Four ribs hold the two upright plates of a ring bender's head 63 mm apart, so we need 600 a year. Each stands with its middle 110 mm from the slide's mid-plane, and has from 86 to 130 mm of that width to itself.

The rib stays on the front plate for good. The rear plate, 25 mm thick, goes on only after the slide's seats in the front plate are machined, and must stand parallel to them. Measured up from the rib's foot, it has 13.5 mm holes at 15 and 85 mm and a reamed 12 mm hole at 50.

The slide tilts under load and pushes the plates apart with 57.7 kN × 142/215 = 38 kN. This acts up to 326 mm above the lower ribs' middle; the upper ribs stand 280 above it. Each upper rib therefore sees 38 × 326/280/2 = 22 kN of pull.

The rib is a tie between two plates and also the face that sets the rear one parallel. A piece of S355 flat bar, 100 x 25 mm, does both. It is sawn, welded to the front plate, and faced to 63 mm afterwards in the same setting as the slide's seats, so welding distortion is cut away.

Pull alone would need far less steel: 22,000 N on about 2,160 mm², with the holes taken off, is 10 MPa. The screws need the section. An M12 thread in 25 mm leaves 6.5 mm of wall on each side, and 100 mm of height leaves room for two of them with a dowel between.

Each screw carries 11 kN, or 11,000/84 = 131 MPa. The threads are 24 mm deep, twice the diameter. The 12 mm dowel hole, 18 deep, fixes the plate's position, which screws in 13.5 mm holes cannot do.

The model, in FreeCAD:

```python
"""Head rib. Welded to the front plate beside the slide's way; its milled end carries the rear plate"""

import FreeCAD as App
import Part
from FreeCAD import Vector

FRONT = Vector(0, -1, 0)
PITCH = {4: 0.7, 5: 0.8, 6: 1, 8: 1.25, 10: 1.5, 12: 1.75, 24: 3}
SHEET = 2
COVER_Y = 16
PLATE_T = 25
FRONT_Y = COVER_Y + SHEET
REAR_Y = 106
ROOM_Y = FRONT_Y + PLATE_T
ROOM = REAR_Y - ROOM_Y
RIB_T = 25
RIB_H = 100
RIB_SCREW_ZS = (15, 85)
RIB_DOWEL_D = 12
RIB_DOWEL_HOLE = 18
DECK_THREAD = 24


def bore(start, along, d, depth):
    return Part.makeCylinder(d / 2, depth, start, along)


def tap(start, along, d, depth):
    """Blind thread; the core hole runs three pitches further."""
    core, end = d - PITCH[d], depth + 3 * PITCH[d]
    thread = bore(start, along, d, depth)
    core_hole = bore(start, along, core, end)
    tip = Part.makeCone(core / 2, 0, 0.3 * core, start + along * end, along)
    return thread.fuse([core_hole, tip]).removeSplitter()


rib = Part.makeBox(RIB_T, ROOM, RIB_H, Vector(-RIB_T / 2, 0, 0))
holes = [tap(Vector(0, ROOM, z), FRONT, 12, DECK_THREAD) for z in RIB_SCREW_ZS]
holes.append(bore(Vector(0, ROOM, RIB_H / 2), FRONT, RIB_DOWEL_D, RIB_DOWEL_HOLE))

result = rib.cut(holes).removeSplitter()
Part.show(result)
```
